A levelling head is anchored at the rear by a steel stud with a ball foot. The lower half of the ball sits in a base plate. We need the piece that keeps it there while the head's overhanging load pulls the stud upward.

Dimensions are from the ball's centre, which is level with the base's top face.

- Ball 15.83 mm in diameter; stud shank 9.96 mm, rising from it.
- The stud must lean 4.4° in any direction without touching.
- Upward pull: 1.36 kN at proof load.
- The base offers two M6 threads, 18 mm to either side.
- Room: 12 mm ahead, where a plate's edge begins; 10.2 mm behind, where the base ends; 12 mm upward.
- The ball moves whenever the head is levelled, with a trace of grease, in clean-room air at 15 to 60 °C. No zinc or paint.
- Quantity: 60 a year.

The pull comes straight up through the ball, so the retainer needs a hollow that matches the ball's upper half and a hole for the shank. I chose CuSn12 bronze because a steel ball turns against it under load.

It is a milled block, 52 x 20 x 9.53 mm. A 15.88 mm ball cutter sinks the seat, which leaves 0.05 mm of play on the ball. The shank's bore is 11.5 mm, opening to 14 mm at the top. That lets the stud lean about 5°, against the 4.4° asked.

The bore also decides how much seat is left: a ring from 11.5 to 15.88 mm, or 94 mm² seen from above. The proof load gives 1360/94 = 14 MPa, which is light for this bronze.

Two countersunk M6 screws hold it down. Their heads lie flush, so the block's 9.53 mm is all that stands under the moving parts above.

The model, in OpenSCAD:

```openscad
// Ball retainer.

$fn = 96;

CLEAR_M6 = 6.6;
CSK_M6 = 13.5;  // countersink
SEAT_D = 15.88;
RETAINER_L = 52;
RETAINER_W = 20;
RETAINER_T = 9.53;
RETAINER_Y = 18;
RETAINER_BORE = 11.5;
RETAINER_MOUTH = 14;
eps = 0.01;

// A through hole with a 90 degree countersink, down from z = 0.
module countersunk_hole(d, mouth) {
    rotate_extrude()
        polygon([
            [0, -RETAINER_T - eps],
            [d / 2, -RETAINER_T - eps],
            [d / 2, -(mouth - d) / 2],
            [mouth / 2 + eps, eps],
            [0, eps]
        ]);
}

difference() {
    translate([-RETAINER_W / 2, -RETAINER_L / 2, 0])
        cube([RETAINER_W, RETAINER_L, RETAINER_T]);
    sphere(d = SEAT_D);
    translate([0, 0, RETAINER_T])
        countersunk_hole(RETAINER_BORE, RETAINER_MOUTH);
    for (y = [-RETAINER_Y, RETAINER_Y])
        translate([0, y, RETAINER_T])
            countersunk_hole(CLEAR_M6, CSK_M6);
}
```
